Inside a fuse disconnector, this part holds a fuse 22.2 mm in diameter and 58 mm long and swings it 68 degrees out of two live clips. From the pivot axis, the closed fuse's axis is 13.5 mm behind and its lower end 19 mm below. The upper clip grips its sides from 26.8 to 38.8 mm above the pivot; the lower clip's jaws, 21.7 mm apart, end 6 mm below it. The housing is 31 mm wide inside, but 28.4 mm round the pivot and between the cheeks in front of it, with 7.5 mm pivot bores, ridges 29.6 mm apart at 32 mm above the pivot to click behind, and end stops 27.2 mm apart at 18 to 24 mm from the pivot. A hand may press with 60 N at 59.7 mm radius against those stops. A rivet boss of 8.6 mm stands 1 mm before and 22.7 mm below the pivot axis. A handle snaps on from the front, with barbs 25.8 mm across that catch 4 to 10 mm before the axis and 38 mm above it. A lamp board 23.4 x 20.5 x 1.2 mm rides in front of the fuse and touches it with two contacts 3 mm wide, fingers must not reach the lower jaws through the empty part, and 100,000 are made a year near contacts at 105 °C.

Sleeve, pivot, board holder and stops come out of one mould in flame-retardant PA6-GF30, which stands the heat and insulates.

- **Sleeve:** the bore is 22.6 mm at the floor and widens upwards, so a core can leave through the top. Its sides are open where the upper jaws grip.
- **Guard:** the front wall runs down to within about 1 mm of the floor, 20 mm wide, and passes between the lower jaws with about 0.8 mm to spare each side.
- **Pivot:** hollow trunnions of 7.1 mm keep the wall near 1.4 mm.
- **Stops:** two lugs reach 15.2 mm from the middle and overlap the housing's stops by 1.6 mm. They share 60 x 59.7 / 21 = 170 N, about 9 MPa on 6 x 1.6 mm each.
- **Click:** a pip on a sprung tongue stands 0.4 mm past each ridge. With 16 mm from root to pip, the strain is only about 0.4 %.
- **Board:** it drops from the top into two grooved posts.

The part in build123d (millimetres):

```python
"""Carrier, closed, as it stands in the housing: front toward -y, top toward +z, pivot axis along x at y = -44, z = 48."""

from build123d import *

DRAFT = 0.55
RIB = 1.5
PLAY = 0.2
HALF = 17.5
BAND_Y = -14.5
TOP = 117.5
FRONT = -49
INSIDE, AHEAD = HALF - 2, -90  # inside of the side wall; a plane in front of everything
NOSE_H = 45
LIP = (-69, 92.8)
CHEEK_FOOT = (-60, 52.5)
CHEEK_KNEE = (-66, 61.1)
RAIL_Z = 75
NOSE_TOP = RAIL_Z + NOSE_H / 2
RIVETS = [(-10, 100.3), (-45, 100.3), (-45, 25.3), (-3.9, 6.5)]
LINK_L = 58
LINK_Y, LINK_Z = -30.5, 29
PIVOT, PIVOT_D, PIVOT_HOLE = (-44, 48), 7.4, 4.4
SILL_Z = PIVOT[1] + 0.5  # the front wall ends here, under the carrier
CARRIER_X = 13.9
HANDLE_X = 17.2
HANDLE_FOOT = (-68.5, 62.7)
LINING = [(-75.1, NOSE_TOP), (-68.6, 77.6), (-66.4, 64.3)]  # inside of the handle's face
STRIP_FRONT = [(AHEAD, HANDLE_FOOT[1] + 0.5), (CHEEK_KNEE[0] - 0.9, HANDLE_FOOT[1] + 0.3), CHEEK_KNEE, CHEEK_FOOT, (CHEEK_FOOT[0], SILL_Z), (AHEAD, SILL_Z - 1)]
BOX_Y, BOX_Z, BOX_X = -40, 89, 12.2  # indicator chamber
SLEEVE_R, SLEEVE_TOP, BORE_D, WINDOW_Y, SWING_R = 13, 79, 22.6, -21, 25
LUG_Y, LUG_Z, LUG_X = (-26, -20), (43.5, 46.5), INSIDE - 0.3  # meets the open stop
NECK_Y, APRON_X, APRON_Z, APRON_T = PIVOT[0] - 0.6, 4, 35, 2.4
GUARD_X, GUARD_Y, GUARD_TOP, GUARD_RELIEF = 10, LINK_Y - 6, PIVOT[1] - 2, 5.4  # front of the sleeve between the lower jaws
TONGUE_Y = -49.5
TONGUE_Z = (64, 82)
TONGUE_W = 5
PIP_Z = 80
PIP_X = 15.2
ROOF_Z, ROOF_T, TIE_Y, SHELF_Y = 85, 1.8, -60.3, -62
HOOK_Y = -54
HOOK_L = 6
BOARD_W = 23.4
BOARD_H = 20.5
BOARD_T = 1.2
BOARD_Y = -58.6
BOARD_Z = ROOF_Z - 0.1 - BOARD_H / 2
LEAF_W = 3
STEM_Y = LINK_Y - BORE_D / 2 - 1


def at_x(x):
    return Plane.YZ.offset(x)


def span(u0, u1, v0, v1, mode=Mode.ADD):
    """A rectangle between two pairs of coordinates."""
    with Locations(((u0 + u1) / 2, (v0 + v1) / 2)):
        Rectangle(abs(u1 - u0), abs(v1 - v0), mode=mode)


def outline(*corners, mode=Mode.ADD):
    """A polygon; a corner (u, v, r) is rounded."""
    shape = Face(Wire.make_polygon([c[:2] for c in corners]))
    for u, v, r in (c for c in corners if len(c) == 3):
        shape = shape.fillet_2d(r, [shape.vertices().sort_by_distance((u, v, 0))[0]])
    add(shape, mode=mode)


def extrude_drafted(amount, mode=Mode.ADD, angle=DRAFT):
    """Extrudes the last sketch, narrowing as it goes."""
    plane = BuildPart._get_context().pending_face_planes[0]
    root = Plane(plane.origin, z_dir=plane.z_dir * amount)
    prisms = extrude(amount=amount, mode=Mode.PRIVATE).solids()
    add([p.draft([f for f in p.faces() if abs(f.normal_at().dot(root.z_dir)) < 0.5], root, angle) for p in prisms], mode=mode)


def lining_y(z):
    """Inside of the handle's face at a height."""
    (y0, z0), (y1, z1) = LINING[:2] if z > LINING[1][1] else LINING[1:]
    return y0 + (y1 - y0) * (z - z0) / (z1 - z0)


def carrier_rooms():
    """Bore and indicator chamber, open to the top."""
    low, sill = PIVOT[1] - 4, CHEEK_FOOT[1] + 3
    with BuildPart() as rooms:
        with BuildSketch(Plane.XY.offset(BOX_Z)):  # chamber
            span(-BOX_X, BOX_X, BOX_Y - 1.7, AHEAD)
            with Locations((0, LINK_Y)):
                Circle(SLEEVE_R + 0.4, mode=Mode.SUBTRACT)
        extrude_drafted(low - BOX_Z)
        with BuildSketch(Plane.XY.offset(low)), GridLocations(2 * BOX_X, 1, 2, 1), Locations((0, BOARD_Y - BOARD_T / 2)):
            Rectangle(3.2, 5)  # posts, grooved for the board
        extrude_drafted(ROOF_Z - 0.1 - low, Mode.SUBTRACT)
        with BuildSketch(Plane.XY.offset(ROOF_Z)), Locations((0, BOARD_Y - BOARD_T / 2)):
            Rectangle(BOARD_W + 0.7, BOARD_T + 0.6)
        extrude_drafted(BOARD_Z - BOARD_H / 2 - ROOF_Z)
        with BuildSketch(Plane.YZ):
            outline((AHEAD, BOX_Z), (AHEAD, CHEEK_KNEE[1]), (CHEEK_KNEE[0] + 2.2, CHEEK_KNEE[1]), (CHEEK_FOOT[0] + 0.9, sill - 1.1), (BOX_Y, sill - 0.1), (BOX_Y, BOX_Z))
        extrude(amount=HALF, both=True, mode=Mode.INTERSECT)
        with BuildSketch(Plane.YZ):  # tops of chamber and sleeve
            outline((AHEAD, TOP), (AHEAD, BOX_Z), (BOX_Y + 1, BOX_Z), (BOX_Y + 1.1, SLEEVE_TOP), (BAND_Y, SLEEVE_TOP), (BAND_Y + 1, TOP))
        extrude(amount=HALF, both=True)
        with BuildSketch(Plane.XY.offset(LINK_Z)), Locations((0, LINK_Y)):
            Circle(BORE_D / 2)
        extrude_drafted(BOX_Z - LINK_Z, angle=-DRAFT)
        for z, half, front in ((APRON_Z + RIB, LEAF_W / 2 + 0.3, STEM_Y - 0.4), (sill, LEAF_W / 2 + 0.5, STEM_Y - 3)):  # groove and slit for the contacts
            with BuildSketch(Plane.XY.offset(z)):
                span(-half, half, LINK_Y, front)
            extrude_drafted(BOX_Z - z, angle=-DRAFT)
    return rooms.part


with BuildPart() as carrier:
    with Locations((0, LINK_Y, LINK_Z - RIB + PLAY)):  # sleeve, open at the sides where the clips grip
        Cylinder(SLEEVE_R, LINK_L, align=(Align.CENTER, Align.CENTER, Align.MIN))
    with BuildSketch(Plane.YZ):
        span(BOX_Y, WINDOW_Y, PIVOT[1], NOSE_TOP)
        with Locations(PIVOT):
            Circle(SWING_R, mode=Mode.SUBTRACT)
        outline((GUARD_Y, 0), (WINDOW_Y, 0), (WINDOW_Y, LINK_Z + 5), (WINDOW_Y - 6.5, GUARD_TOP), (GUARD_Y, GUARD_TOP))
    extrude(amount=HALF, both=True, mode=Mode.SUBTRACT)
    split(bisect_by=Plane.YZ)
    with BuildSketch(at_x(GUARD_X)):  # the guard passes between the jaws, and screens them from the open link or a finger
        span(FRONT, GUARD_Y, 0, GUARD_TOP)
    extrude(amount=HALF, mode=Mode.SUBTRACT)
    with BuildSketch(Plane.YZ):  # floor under the link
        span(LINK_Y - 10.5, WINDOW_Y + 1, LINK_Z - RIB, LINK_Z + 0.3)
    extrude_drafted(7)
    with BuildSketch(Plane.YZ), Locations(RIVETS[2]):  # room for the rivet's boss
        Circle(GUARD_RELIEF)
    extrude_drafted(HALF, Mode.SUBTRACT, -DRAFT)
    with BuildSketch(Plane.YZ):  # apron over the groove of the lower contact
        span(NECK_Y, NECK_Y + APRON_T, APRON_Z, PIVOT[1])
    extrude_drafted(APRON_X)
    with BuildSketch(Plane.YZ):  # lug for the open stop
        span(*LUG_Y, LUG_Z[0] - 0.1, LUG_Z[1] + 0.13)
    extrude_drafted(LUG_X)
    with BuildSketch(Plane.YZ):  # chamber, shaped to the inside of the handle, and its neck to the hub
        shelf, over = HANDLE_FOOT[1], LINING[2][1] + PLAY
        outline((BOX_Y, PIVOT[1]), (BOX_Y, BOX_Z + 1), (TIE_Y + PLAY, BOX_Z + 1), (TIE_Y + PLAY, ROOF_Z), (lining_y(ROOF_Z), ROOF_Z), LINING[1],
                (lining_y(over), over), (SHELF_Y + PLAY, over), (SHELF_Y + PLAY, shelf), (LIP[0], shelf), (LIP[0], CHEEK_FOOT[1] - 0.6), (NECK_Y, CHEEK_FOOT[1] + 1), (NECK_Y, PIVOT[1]))
    extrude_drafted(CARRIER_X)
    with BuildSketch(Plane.YZ):  # the strip lies flush with the cheeks
        outline(*STRIP_FRONT)
    extrude(amount=HALF, mode=Mode.SUBTRACT)
    with BuildSketch(Plane.YZ), Locations(PIVOT):  # hub and hollow trunnion
        Circle(PIVOT_D / 2)
    extrude_drafted(HANDLE_X)
    with BuildSketch(at_x(HANDLE_X)), Locations(PIVOT):
        Circle(PIVOT_HOLE / 2)
    extrude_drafted(5 - HANDLE_X, Mode.SUBTRACT)
    with BuildSketch(at_x(CARRIER_X)):  # detent tongue, and the window for the handle's hook
        span(TONGUE_Y - TONGUE_W / 2 - 1.2, TONGUE_Y + TONGUE_W / 2 + 1.2, TONGUE_Z[0], TONGUE_Z[1] + 1.2)
        span(TONGUE_Y - TONGUE_W / 2, TONGUE_Y + TONGUE_W / 2, *TONGUE_Z, Mode.SUBTRACT)
        span(HOOK_Y - PLAY, HOOK_Y + HOOK_L + PLAY, ROOF_Z, ROOF_Z + ROOF_T)
    extrude(amount=BOX_X - CARRIER_X - 0.5, mode=Mode.SUBTRACT)
    with BuildSketch(at_x(CARRIER_X)), Locations((TONGUE_Y, PIP_Z)):
        Circle(1.9)
    extrude_drafted(PIP_X - CARRIER_X, angle=45)
    mirror(about=Plane.YZ)
    add(carrier_rooms(), mode=Mode.SUBTRACT)

result = carrier.part
```
